Design the shaft of a 3000 rpm servo motor. Datum: the shoulder behind the output end; distances run rearward, in mm.

- Output, ahead of the datum: 14 k6 × 30, key 5 × 5 × 22 centred at 16, M5 centre thread. 300 N radial at 16, 100 N axial, 6.8 Nm.
- Retaining ring with a 16.98 bore, 0 to 15, shrunk on.
- Front bearing, bore 17, 15 to 27, held against a shoulder.
- Rotor core, bore 21.96, 60 to 116, with a tab 3 wide and 1.2 high. A 4 mm plate of the same bore lies at each end. All are pressed on from the rear; the front plate needs a stop.
- Rear bearing, bore 15, 135 to 146.
- Spacer, then resolver rotor: bore 12, 155 to 181, key 3 × 10 in line with the core's tab. An M10 × 1 nut clamps both and the rear bearing.

3,000 a year.

Everything but the front bearing and its ring goes on from the rear, so the diameters fall from a 27 mm collar toward both ends: 23, 17 and 14 mm forward; 22, 19, 15 and 12 mm rearward. The 27 mm step stops the front plate at 56 mm.

C45 turned from bar is ample. At the inner end of the output keyway, bending of 16 MPa and torsion of 14 MPa combine to about 30 MPa.

The seats are ground in one holding on the centres, which keeps bearings, core and output true to each other. The bearing seats are 0.01 mm over size, for a press fit.

All three keyways lie in one plane, so the resolver's angle is tied to the poles and to the output key. The core's groove is 3.05 mm wide and runs out into the 19 mm neck, so the tab can enter from the rear. The 15 mm seat ends 0.5 mm inside the bearing, so the spacer bears on the ring and not on the shaft.

The part in CadQuery (millimetres):

```python
"""Shaft. z = 0 is the shoulder of the shaft end; z runs forward, so distances rearward are negative."""

from math import radians, tan
import cadquery as cq

LEAD_IN = 0.5
TAP_DRILL = {3: 2.5, 4: 3.3, 5: 4.2}
DRILL_POINT = 140
FRONT_BEARING, FRONT_BEARING_AT = (17, 40, 12), -15
REAR_BEARING, REAR_BEARING_AT = (15, 35, 11), -135
FRONT_BEARING_END = FRONT_BEARING_AT - FRONT_BEARING[2]
REAR_BEARING_END = REAR_BEARING_AT - REAR_BEARING[2]
SEAT_TIGHT, SEAT_PLAY = 0.01, 0.02
SHEET, SHEETS = 0.5, 112
STACK, STACK_FRONT = SHEET * SHEETS, -60
STACK_REAR = STACK_FRONT - STACK
CORE_BORE = 22
TAB_W = 3
TAB_H = 1.2
BALANCE_T = 4
SHAFT_END_D, SHAFT_END_L, END_THREAD, END_DRILL = 14, 30, 12.5, 17
KEY_W = 5
KEY_L = 22
KEY_AT = 16
KEYWAY_DEPTH = 3
KEYWAY_W = KEY_W - 0.03  # P9
END_CENTRE = 8
TAIL_CENTRE = 4
SHOULDER_D, SHAFT_D, REAR_NECK_D = 23, 27, 19
NUT_THREAD = 10
SHAFT_TAIL = -191
RESOLVER_BORE = 12
RESOLVER_L = 26
RESOLVER_FRONT = -155
RESOLVER_REAR = RESOLVER_FRONT - RESOLVER_L
RESOLVER_KEY_W, RESOLVER_KEY_L, RESOLVER_KEY_AT, RESOLVER_KEYWAY_DEPTH = 3, 10, -162, 1.8


def slope(length, angle):
    return length * tan(radians(angle))


def round_body(*points):
    """A round body from its (radius, z) outline."""
    return cq.Workplane("XZ").polyline(points).close().revolve(360, (0, 0, 0), (0, 1, 0))


def blind_hole(d, depth, thread, thread_depth):
    """A drilled hole that goes down from z = 0, with its thread."""
    top = thread / 2
    return round_body(
        (0, 0), (top, 0), (top, -thread_depth), (d / 2, -thread_depth),
        (d / 2, -depth), (0, -depth - slope(d / 2, 90 - DRILL_POINT / 2)),
    )


CORE_END = STACK_REAR - BALANCE_T - 0.5
JOURNAL_END = REAR_BEARING_END + 0.5
THREAD_RELIEF = (RESOLVER_REAR + 2.5, RESOLVER_REAR)
TAB_GROOVE_FROM, TAB_GROOVE_W, TAB_GROOVE_DEPTH = STACK_FRONT + 2, TAB_W + 0.05, TAB_H + 0.2
RESOLVER_KEYWAY_W, RESOLVER_KEY_FLOOR = RESOLVER_KEY_W - 0.02, RESOLVER_BORE / 2 - RESOLVER_KEYWAY_DEPTH  # P9


def shaft_steps():
    """Each step of the shaft: diameter, from, to."""
    steps = [(SHAFT_END_D, SHAFT_END_L), (FRONT_BEARING[0] + SEAT_TIGHT, 0), (SHOULDER_D, FRONT_BEARING_END), (SHAFT_D, FRONT_BEARING_END - 6), (CORE_BORE, STACK_FRONT + BALANCE_T),
             (REAR_NECK_D, CORE_END), (REAR_BEARING[0] + SEAT_TIGHT, REAR_BEARING_AT), (RESOLVER_BORE - SEAT_PLAY, JOURNAL_END), (NUT_THREAD - 1.6, THREAD_RELIEF[0]), (NUT_THREAD, THREAD_RELIEF[1])]
    return [(d, z, to) for (d, z), to in zip(steps, [*[z for _, z in steps[1:]], SHAFT_TAIL])]


def shaft_edge(d):
    """Shoulders that a bearing seats on keep more of their face."""
    return 0.3 if d in (REAR_NECK_D, SHOULDER_D) else LEAD_IN


def keyway(length, width, at, floor, height):
    """A round-ended slot along the shaft, from x = floor outward."""
    return cq.Workplane("YZ").workplane(offset=floor).center(0, at).slot2D(length, width, 90).extrude(height)


steps, points = shaft_steps(), [(0, SHAFT_END_L)]
for k, (d, front, rear) in enumerate(steps):
    r, before, after = d / 2, steps[k - 1][0] if k else 0, steps[k + 1][0] if k + 1 < len(steps) else 0
    edge = shaft_edge(d)
    points += [(r - edge, front), (r, front - edge)] if before < d and d != NUT_THREAD else [(r, front)]
    points += [(r, rear + edge), (r - edge, rear)] if after < d else [(r, rear)]
shaft = round_body(*points, (0, SHAFT_TAIL))

# centre holes; the front one is tapped for drawing a coupling on
shaft = (
    shaft
    .cut(blind_hole(TAP_DRILL[5], END_DRILL, 5, END_THREAD).translate((0, 0, SHAFT_END_L)))
    .cut(round_body((0, SHAFT_END_L), (0, SHAFT_END_L - slope(END_CENTRE / 2, 60)), (END_CENTRE / 2, SHAFT_END_L)))
    .cut(round_body((0, SHAFT_TAIL), (TAIL_CENTRE / 2, SHAFT_TAIL), (0, SHAFT_TAIL + slope(TAIL_CENTRE / 2, 60))))
)
shaft = shaft.cut(keyway(KEY_L, KEYWAY_W, KEY_AT, SHAFT_END_D / 2 - KEYWAY_DEPTH, KEY_W))
# groove for the tabs of the rotor laminations
shaft = shaft.cut(keyway(TAB_GROOVE_FROM - CORE_END + 4, TAB_GROOVE_W, (TAB_GROOVE_FROM + CORE_END - 4) / 2,
                         CORE_BORE / 2 - TAB_GROOVE_DEPTH, TAB_W))
# the resolver's keyway lies in the same plane, and so ties its rotor to the poles
shaft = shaft.cut(keyway(RESOLVER_KEY_L, RESOLVER_KEYWAY_W, RESOLVER_KEY_AT, RESOLVER_KEY_FLOOR, RESOLVER_KEY_W))

result = shaft
```
